Behind an actuator's motor, in a round chamber of 72 mm, this piece carries a potentiometer whose gear meshes with a pinion on the motor's axis. That axis and the front ends of four M3 posts, on a 42 mm square, are the datum. The potentiometer has an M9 neck 8 mm long with a 2.5 mm nut, and sits 18 mm below the axis; the mesh must be adjustable by 0.8 mm each way and visible from the front. Further posts with 5 mm studs screw through into the first ones. Four motor leads, 1.7 mm thick, pass 30.5 mm above the axis within 7 mm of the middle. The gear's force is about 4 N, and 400 sets are built a year.

With so little force, a flat plate is enough: 2 mm of 5052 sheet, laser-cut with no bends. The potentiometer's 8 mm neck passes through plate and nut with 3.5 mm to spare, and the studs keep 3 mm of thread in the posts.

The mesh is set by sliding the whole plate. Its four post holes are vertical slots, 3.4 mm wide, with 0.8 mm of travel each way. The disc is 70 mm across, so 1 mm of air remains round it in the middle position and 0.2 mm at 0.8 mm of travel. The studs' play in the slots allows 0.2 mm more, and only there, beyond the travel that the mesh needs, does the rim meet the chamber's wall.

A 14 mm window on the motor's axis shows the mesh, which lies about 2 mm below the centre, and lets grease in. The potentiometer's hole is 9.2 mm. A notch 20 mm wide, from 25 mm above the axis to the rim, lets the motor's leads through without threading them.

The part in CadQuery (millimetres):

```python
"""Sensor bracket."""

import cadquery as cq

CLEAR = {3: 3.4, 4: 4.5, 5: 5.5, 6: 6.6}
MODULE = 0.4
PINION_TEETH = 10
WHEEL_TEETH = 80
GEAR_CENTRES = MODULE * (PINION_TEETH + WHEEL_TEETH) / 2
POST_SQUARE = 42
BRACKET_D, BRACKET_T, BRACKET_WINDOW, POT_HOLE, MESH_TRAVEL = 70, 2, 14, 9.2, 0.8
NOTCH_W, NOTCH_Y, NOTCH_R = 20, 25, 3


def disc(d, t):
    """A disc with a notch for the motor's leads."""
    notch = (
        cq.Workplane("XY")
        .center(0, NOTCH_Y + d / 2)
        .rect(NOTCH_W, d)
        .extrude(t)
        .edges("|Z")
        .fillet(NOTCH_R)
    )
    return (
        cq.Workplane("XY")
        .circle(d / 2)
        .extrude(t)
        .cut(notch)
        .edges("|Z")
        .edges(">Y")
        .fillet(1)
    )


bracket = (
    disc(BRACKET_D, BRACKET_T)
    .faces(">Z")
    .workplane(origin=(0, 0, 0))
    .rarray(POST_SQUARE, POST_SQUARE, 2, 2)  # it slides in these slots to set the mesh
    .slot2D(2 * MESH_TRAVEL + CLEAR[3], CLEAR[3], 90)
    .cutThruAll()
    .pushPoints([(0, 0)])
    .hole(BRACKET_WINDOW)  # for setting and greasing the mesh
    .pushPoints([(0, -GEAR_CENTRES)])
    .hole(POT_HOLE)
)

result = bracket
```
